- Catches the spring bolt of a slam latch, two to each lift-off cabinet door.
- Datum: latch centre on the door's outer face; heights go up, depths into the cabinet.
- The frame rail above the door runs from 57 to 107 mm high and is 30 mm deep. Its back face is free.
- The bolt is 16 mm wide. Its catching face is 32.5 mm deep and reaches from the bolt's neck, 5 mm high, up to 9 mm. Behind it a ramp falls to 3 mm high at 42 mm deep. The bolt can draw back 6 mm.
- On every second one, an earth tab 6.3 mm wide sits 30 mm high on the back face.
- Someone may pull a shut door with 100 N, shared by two latches.
- 480 are needed each year.

A flat strip on the back of the rail puts its rear face at 32 mm, 0.5 mm in front of the bolt's catching face. No bend is needed, so it is laser cut from 2 mm DC01 and welded on.

The lower edge is 5 mm above the latch centre. A closing door then meets it on the ramp, which starts at 3 mm, and the bolt draws back 4 of its 6 mm. Once shut, 4 mm of bolt stands behind the edge.

The strip is 30 mm wide and 75 mm long, which leaves 23 mm on the rail for welding. A 50 N pull about 50 mm below the rail bends it to 2,500 / 20 = 125 MPa. In 1.5 mm sheet that would be 222 MPa, too much for soft DC01. The lower corners are rounded by 3 mm.

CAD program (build123d, mm):

```python
"""Keeper. y = 0 is the rail's back face, 30 mm deep, and y points into the cabinet; z is the height above the latch centre."""

from build123d import *

SHEET = 2
KEEPER_EDGE = 5
RIGHT = (1, 0, 0)
BACK = (0, 1, 0)
UP = (0, 0, 1)


def outline(points):
    """A closed sketch through (u, v) corners; a third number rounds that corner."""
    with BuildSketch() as sketch:
        with BuildLine():
            Polyline([p[:2] for p in points], close=True)
        make_face()
        for u, v, radius in (p for p in points if len(p) == 3):
            fillet(sketch.vertices().sort_by_distance((u, v, 0))[0], radius)
    return sketch.sketch


def prism(axis, sketch, ends, mode=Mode.ADD):
    """Extrudes a (y, z), (x, z) or (x, y) sketch along x, y or z."""
    plane, way = {"x": (Plane.YZ, RIGHT), "y": (Plane.XZ, BACK), "z": (Plane.XY, UP)}[axis]
    extrude(Pos(Vector(way) * min(ends)) * (plane * sketch), abs(ends[1] - ends[0]), dir=way, mode=mode)


with BuildPart() as keeper:
    prism("y", outline([(-15, KEEPER_EDGE, 3), (15, KEEPER_EDGE, 3), (15, 80), (-15, 80)]), (0, SHEET))

result = keeper.part
```
